- Fills the space between the last lens cell of a microscope objective and the screwed ring that tightens the stack; also blocks stray light round the outgoing beam.
- Datum: the last cell's rear rim, a flat ring from 13.4 to 14.6 mm across.
- The lens's rear crown lies 2.2 mm ahead of the datum.
- Barrel: 15 mm H6 bore for the first 2.3 mm behind the datum, wider after that.
- Screwed ring: its flat front face, 13.4 to 15.4 mm across, bears 5 mm behind the datum.
- Beam: parallel, 9 mm wide on the axis.
- It passes on 100 N along the axis, up to 5 mm off centre.
- It need not centre anything.
- 20,000 a year.

Since nothing relies on this piece for centring, it is 14.9 mm across with an h9 limit and slides freely in the 15 mm bore. Its 5 mm length is what matters, because it carries the tightening force from the ring to the cells.

The front is bored to 13 mm, which leaves a 0.95 mm wall directly between the cell's rim and the ring's face. After the edges are broken, the contact is 13.4 to 14.5 mm across, or 24 mm². The 100 N load gives 4 MPa if central and about 10 MPa at 5 mm off axis.

At the rear a wall 0.8 mm thick closes in to a 10 mm opening. It clears the 9 mm axial beam by 0.5 mm all round and blocks light outside it. The wide bore keeps the side walls back from the beam.

Brass turns this from bar, bored from the front, and black oxide darkens it.

CAD program (FreeCAD, mm):

```python
"""Stop tube."""

import FreeCAD as App
import Part
from FreeCAD import Vector

SHOULDER_Z = 34.3
EDGE = 0.2  # broken edges
SPIGOT_H = 4.5
RETAINER_H = 3
RECESS_H = 0.6
RETAINER_Z = SHOULDER_Z + SPIGOT_H - RECESS_H - RETAINER_H
BORE_D = 15  # centres the cells
TUBE_Z = 30.2
TUBE_D, TUBE_BORE = BORE_D - 0.1, 13  # the stop tube centres nothing and slides freely
STOP_D = 10
STOP_WALL = 0.8
TUBE_H = RETAINER_Z - TUBE_Z


def end_edges(part):
    box = part.BoundBox
    return [
        e
        for e in part.Edges
        if min(abs(e.CenterOfMass.z - box.ZMin), abs(e.CenterOfMass.z - box.ZMax)) < 0.01
    ]


tube = Part.makeCylinder(TUBE_D / 2, TUBE_H)
tube = tube.cut(Part.makeCylinder(STOP_D / 2, TUBE_H))
tube = tube.cut(Part.makeCylinder(TUBE_BORE / 2, TUBE_H - STOP_WALL))
tube = tube.makeChamfer(EDGE, end_edges(tube))

result = tube
Part.show(result)
```
